- Needed: 50 a year, for a soft six-fingered gripper that lifts eggs.
- It lies between two soft stars with open air chambers. It closes both sets and keeps its length, so that air above bends the fingers down and air below bends them up.
- Datum: centre of the lower star's top face. Each finger runs level for 5 mm, turns down 61.5° at 18 mm radius, then follows 49 mm radius to about 90°, 49 mm along. Fingers are 60° apart, 18 mm wide for 23 mm, then narrowing to 10.5 at a round end.
- The upper star has the same layout. Both have a 5 mm well at the centre, and a 2 mm wide, 2 mm deep channel along each finger to near the tip.
- Air for the lower star must pass from well to well.
- Pressure: 14 kPa above or 28 kPa below.
- Motion: tips go from 120° down, through flat, to 30° up.
- Both stars are bonded on with wet silicone, which lets them slide until it cures.

This sheet has to bend easily yet hardly stretch. PDMS of Shore A 50 is much stiffer than a soft star, and still bonds to silicone. At 0.8 mm thick, straightening the tight bend strains its surfaces by only 0.4 / 18.4 = 2.2 %.

It is cast in the closed curl, so it doesn't pull the resting fingers open: poured into a bowl, degassed, and pressed by a dome. A pin in the mould leaves the 2 mm passage between the wells.

Wet layers slide, so each face carries seven studs, 0.8 mm high. One of 4.8 mm enters the well, and one of 1.8 mm enters the channel near each fingertip. Both have 0.2 mm of play and taper toward their tops, so that they find their way in. The small ones leave 1.2 mm of the channel's depth open for air.

The sheet stands out 0.3 mm along the fingers' sides and 1.2 mm at their tips. Notches of 0.7 mm radius end the slits between fingers.

The part in build123d (millimetres):

```python
"""Strain limiter. PDMS, Shore A 50. It closes the chambers of both stars, and its studs locate them.
The origin is on the bench under the middle of the egg, 60.3 below the brief's datum; z points up."""

import functools
import math
from build123d import *

EGG_R = 22
EGG_WAIST = 24                  # height of its widest circle
EGG_CAP_R = 17.5                # arc over the pointed end
EGG_FLANK_R = 41                # arc from there down to the waist
CAP_Z = EGG_WAIST + math.sqrt((EGG_FLANK_R - EGG_CAP_R) ** 2 - (EGG_FLANK_R - EGG_R) ** 2)
EGG_TOP = CAP_Z + EGG_CAP_R
LOWER_T = 5
LIMITER_T = 0.8
SOLE = 0
LOWER_BOND = SOLE + LOWER_T
UPPER_BOND = LOWER_BOND + LIMITER_T
APEX = EGG_TOP + UPPER_BOND     # top of the limiter
PALM = 5                        # from the centre to a finger's root
SHOULDER_R = 13
SHOULDER_TURN = math.radians(61.5)
FLANK_R = 44
FINGERS = 6
SECTOR = 360 / FINGERS
SPAN = 90
WIDEST = 20.5
FINGER_W = 18                   # up to there
TIP_W = 10.5
TIP_CENTRE = (SPAN - TIP_W) / 2
NOTCH_R = 0.7                   # between the fingers, so that they do not tear there
FRINGE = 0.3                    # the limiter stands out of the seam along the sides
SPUR = 1.2                      # and at the tips
STUD_H = 0.8
STUD_PLAY = 0.2
STUD_LEAD = 0.3                 # taper on each side
CHAMBERS = 11
PITCH = 4
RIBS = [PALM + k * PITCH for k in range(CHAMBERS + 1)]
CHANNEL_W = 2                   # through the foot of the ribs, on the finger's centre line
WELL_D = 5                      # at the centre of each star; both belong to the lower network
PASSAGE_D = 2                   # through the limiter, from well to well
UPRIGHT = (Align.CENTER, Align.CENTER, Align.MIN)


def slope_at(length, layer):
    """A finger's slope at that length from the centre, measured in the layer that lies so far off the gripping face."""
    shoulder = SHOULDER_TURN * (SHOULDER_R + layer)
    bent = max(length - PALM, 0)
    return min(bent, shoulder) / (SHOULDER_R + layer) + max(bent - shoulder, 0) / (FLANK_R + layer)


def on_limiter(flat):
    """The length on the limiter that lies over that length of the lower star."""
    return flat + (UPPER_BOND - LOWER_T / 2) * slope_at(flat, LOWER_T / 2)


def spine(s, off=UPPER_BOND):
    """Radius, height and slope at the length s along a finger, in the layer that lies off the gripping face by off."""
    slope = slope_at(s, UPPER_BOND)
    turn = min(slope, SHOULDER_TURN)
    x = min(s, PALM) + (SHOULDER_R - FLANK_R) * math.sin(turn) + (FLANK_R + off) * math.sin(slope)
    z = EGG_TOP - SHOULDER_R + (SHOULDER_R - FLANK_R) * math.cos(turn) + (FLANK_R + off) * math.cos(slope)
    return x, z, slope


REACH = on_limiter(SPAN / 2)


def across(s, off=UPPER_BOND):
    """The plane square to finger 1 at s: x across the finger, y out of its back."""
    x, z, slope = spine(s, off)
    return Plane((x, 0, z), x_dir=(0, 1, 0), z_dir=(math.cos(slope), 0, -math.sin(slope)))


def on_face(s, off=UPPER_BOND, way=1):
    """The plane that touches a layer of finger 1 at s: x across the finger, z out of its back (way 1) or its sole (way -1)."""
    cut = across(s, off)
    return Plane(cut.origin, x_dir=cut.x_dir, z_dir=way * cut.y_dir)


def all_round(solid):
    """Finger 1's solid, once for each finger."""
    return [solid.rotate(Axis.Z, k * SECTOR, transform=True) for k in range(FINGERS)]


@functools.cache
def arch(off):
    """All that lies under finger 1's layer at off, down to the bench."""
    root, blend = (PALM, EGG_TOP + off), spine(PALM + SHOULDER_TURN * (SHOULDER_R + UPPER_BOND), off)[:2]
    with BuildPart() as part:
        with BuildSketch(Plane.XZ):
            with BuildLine():
                shoulder = RadiusArc(root, blend, SHOULDER_R + off)
                flank = JernArc(blend, shoulder % 1, FLANK_R + off, math.degrees(SHOULDER_TURN) - 90)
                Polyline(flank @ 1, ((flank @ 1).X, 0), (-PALM, 0), (-PALM, root[1]), root)
            make_face()
        extrude(amount=SPAN / 2, both=True)
    return part.part


@functools.cache
def sector(inset=0):
    """Finger 1's sixth of the star, less inset on both sides."""
    half = math.radians(SECTOR / 2)
    start, far = inset / math.sin(half), 2 * REACH
    with BuildPart() as wedge:
        with BuildSketch():
            Polygon((start, 0), (start + far, -far * math.tan(half)), (start + far, far * math.tan(half)), align=None)
        extrude(amount=2 * APEX)
    return wedge.part


def tongue(margin=0, spur=0):
    """Finger 1's outline, which stands square through its layers; margin widens it all round, and spur lengthens it."""
    rows = [(PALM, FINGER_W + 2 * margin), (WIDEST, FINGER_W + 2 * margin), (TIP_CENTRE + spur, TIP_W + 2 * margin)]
    steps, deep = 6, UPPER_BOND + 2 * LIMITER_T
    with BuildPart() as part:
        for (start, w0), (end, w1) in zip(rows, rows[1:]):
            for k in range(steps + 1):
                with BuildSketch(across(on_limiter(start + (end - start) * k / steps), UPPER_BOND / 2)):
                    Rectangle(w0 + (w1 - w0) * k / steps, deep)
            loft()
        with Locations(on_face(on_limiter(end), UPPER_BOND / 2)):
            Cylinder(w1 / 2, deep + LIMITER_T)
    return part.part


@functools.cache
def plain_star(low, high, margin=0, spur=0):
    """The solid star between two layers: a palm, six fingers and their notches."""
    with BuildPart() as finger:
        add(tongue(margin, spur))
        add(arch(high), mode=Mode.INTERSECT)
        add(arch(low), mode=Mode.SUBTRACT)
        add(sector(), mode=Mode.INTERSECT)
    with BuildPart() as star:
        with BuildSketch(Plane.XY.offset(EGG_TOP + low)):
            RegularPolygon(PALM, FINGERS, major_radius=False, rotation=SECTOR / 2)
        extrude(amount=high - low)
        add(all_round(finger.part))
        with PolarLocations(FINGER_W + 2 * margin + NOTCH_R / 2, FINGERS, start_angle=SECTOR / 2):
            Cylinder(NOTCH_R, APEX, align=UPRIGHT, mode=Mode.SUBTRACT)
    return star.part


def stud(hole):
    """A tapered stud for a hole or slot of that width."""
    foot, root = (hole - STUD_PLAY) / 2, LIMITER_T / 4
    with BuildPart() as part:
        with Locations((0, 0, -root)):
            Cone(foot + STUD_LEAD * root / STUD_H, foot - STUD_LEAD, root + STUD_H, align=UPRIGHT)
    return part.part


with BuildPart() as star:
    add(plain_star(LOWER_BOND, UPPER_BOND, FRINGE, SPUR - FRINGE))
    for face, way in ((UPPER_BOND, 1), (LOWER_BOND, -1)):
        with Locations(on_face(0, face, way)):
            add(stud(WELL_D))
        with PolarLocations(0, FINGERS), Locations(on_face(RIBS[-2], face, way)):
            add(stud(CHANNEL_W))
    Cylinder(PASSAGE_D / 2, 2 * APEX, align=UPRIGHT, mode=Mode.SUBTRACT)

result = star.part
```
